- Carries an optical detector board over the rear bearing of a servo motor, true to the shaft, at about 90 to 100 °C.
- Datum: floor of the bracket's recess (62 mm across, 1.2 mm deep) and the shaft axis.
- Three M2.5 screws pass through on a 54 mm circle at 30, 150 and 270°, into bracket seats of 4.9 mm, 1.5 mm deep.
- A dust ring stands on top at 7 mm, with 4.6 x 1.2 mm dowels round the same screws.
- Detector board: 1 mm thick, underside at 8.2 mm, 2.2 mm tapping screws at (±10.5, 16), locating holes of 1.6 mm at (±11.8, 12).
- Keep clear below: a 40 mm retainer plate to 1.65 mm, with ears that reach 24.8 mm out at its screws; its screw heads to 3.75 mm, 21 mm out at 90, 210 and 330°; an earth screw to 2.8 mm at (9, 22.3).
- A 14 mm hub turns in the middle, and carries a 33 mm glass disc with its underside at 10.6 mm.
- Quantity: 60,000 a year.

The detector must stay put near 100 °C, so the base is moulded in PPS-GF40, which creeps little at that heat. It is an upturned dish. A 61.9 mm rim stands in the recess and centres it with 0.1 mm of play, and the 2 mm roof starts 5 mm up, 1.25 mm above the highest screw heads.

Three posts carry the clamping force straight down to the bracket, so the roof isn't bent by the screws. Each has a 4.6 mm dowel below and a seat above for the dust ring's dowel.

The board rests on two standoffs, 1.2 mm high. Their bosses also reach down under the roof to 2.6 mm from the floor, which gives the tapping screws depth and still clears the plate below by about 1 mm. Two 1.5 mm pins place the board before its screws are driven.

The 15 mm hole leaves 0.5 mm round the hub. The mould gates on a flat of the rim, so the scar can't touch the recess.

CAD program (OpenSCAD, mm):

```openscad
// Encoder base. Its rim stands in the bracket's pilot, clear of the retainer and the earth screw.

$fn = 96;
RIM_FN = 240;
eps = 0.01;

CLEARANCE_HOLE = 2.9;
MOULD_DRAFT = 0.6;
HOLLOW_DRAFT = 1;
RECESS_D = 62;
ENCODER_CIRCLE = 54;
ENCODER_ANGLE = 30;
ENCODER_WALL = 1.6;
POST_D = 6.8;
DOWEL_D = 4.6;
DOWEL_H = 1.2;
DOWEL_SEAT = 4.9;
DOWEL_SEAT_H = 1.5;
DOWEL_LEAD = 0.3;
BASE_OD = RECESS_D - 0.1;
BASE_H = 7;
BASE_ROOF = 2;
BASE_HOLE = 15;
GATE_FLAT = 0.8;  // a flat on the base's rim keeps the scar of its gate out of the pilot
STANDOFF_D = 5;
STANDOFF_H = 1.2;
STANDOFF_FROM = 2.6;
STANDOFF_HOLE = 1.9;
DETECTOR_T = 1;
DETECTOR_SCREWS = [10.5, 16];
DETECTOR_PIN = [11.8, 12];
DETECTOR_PIN_D = 1.5;

function polar(radius, angle) = radius * [cos(angle), sin(angle)];
function lean(depth, angle) = depth * tan(angle);
function pair(p) = [for (side = [-1, 1]) [side * p[0], p[1]]];

POST_ANGLES = [for (k = [0:2]) ENCODER_ANGLE + 120 * k];
ENCODER_SCREWS = [for (a = POST_ANGLES) polar(ENCODER_CIRCLE / 2, a)];
STANDOFFS = pair(DETECTOR_SCREWS);
DETECTOR_PINS = pair(DETECTOR_PIN);

r = BASE_OD / 2;
inner = r - ENCODER_WALL;
under = BASE_H - BASE_ROOF;
top = BASE_H + STANDOFF_H;

// A round boss or core pin, d across at the height wide, where it runs on by eps.
module peg(d, wide, narrow) {
    root = wide + sign(wide - narrow) * eps;
    rotate_extrude()
        polygon([
            [0, root], [d / 2, root], [d / 2, wide],
            [d / 2 - lean(abs(narrow - wide), MOULD_DRAFT), narrow], [0, narrow]
        ]);
}

// A moulded dowel with a bevelled tip.
module guide(d, root, tip, lead = DOWEL_LEAD) {
    way = sign(root - tip);
    tip_r = d / 2 - lean(abs(tip - root), MOULD_DRAFT);
    rotate_extrude()
        polygon([
            [0, root + way * eps], [d / 2, root + way * eps], [d / 2, root],
            [tip_r, tip + way * 1.5 * lead], [tip_r - lead, tip], [0, tip]
        ]);
}

// The screw's hole through a post of the encoder's base, and the seat of the next dowel.
module post_cores(height) {
    seat_r = DOWEL_SEAT / 2;
    floor_z = height - DOWEL_SEAT_H;
    peg(CLEARANCE_HOLE + 0.1, height, -DOWEL_H - eps);
    rotate_extrude()
        polygon([
            [0, height + eps], [seat_r + DOWEL_LEAD + eps, height + eps],
            [seat_r, height - DOWEL_LEAD],
            [seat_r - lean(DOWEL_SEAT_H, MOULD_DRAFT), floor_z], [0, floor_z]
        ]);
}

module rim() {
    difference() {
        cylinder(h = BASE_H, r1 = r, r2 = r - lean(BASE_H, MOULD_DRAFT), $fn = RIM_FN);
        translate([0, r - GATE_FLAT, 0])
            rotate([MOULD_DRAFT, 0, 0])
                translate([-r / 2, 0, -1])
                    cube([r, 2 * GATE_FLAT, BASE_H + 2]);
    }
}

// The hollow's section, open at the bottom, with its wall at the distance wall at z = 0.
module hollow_section(wall, fillet) {
    offset(r = fillet, $fn = 48)
        offset(delta = -fillet)
            polygon([
                [-r, -1], [wall + lean(1, HOLLOW_DRAFT), -1],
                [wall - lean(under, HOLLOW_DRAFT), under], [-r, under]
            ]);
}

module hollow() {
    intersection() {
        rotate_extrude($fn = RIM_FN)
            intersection() {
                hollow_section(inner, 0.6);
                translate([0, -2]) square([r + 1, under + 3]);
            }
        rotate([90, 0, 90])
            linear_extrude(height = 2 * r, center = true)
                hollow_section(inner - GATE_FLAT, 0.5);
    }
}

difference() {
    union() {
        difference() {
            rim();
            hollow();
        }
        for (p = STANDOFFS) translate(p) {
            peg(STANDOFF_D, BASE_H, top);
            peg(STANDOFF_D, under, STANDOFF_FROM);
        }
        for (p = DETECTOR_PINS) translate(p)
            guide(DETECTOR_PIN_D, BASE_H, top + 1.5 * DETECTOR_T);
        for (p = ENCODER_SCREWS) translate(p) {
            peg(POST_D, under, 0);
            guide(DOWEL_D, 0, -DOWEL_H, DOWEL_LEAD / 2);
        }
    }
    peg(BASE_HOLE, BASE_H, under - eps);
    for (p = STANDOFFS) translate(p)
        peg(STANDOFF_HOLE, top, STANDOFF_FROM - eps);
    for (p = ENCODER_SCREWS) translate(p)
        post_cores(BASE_H);
}
```
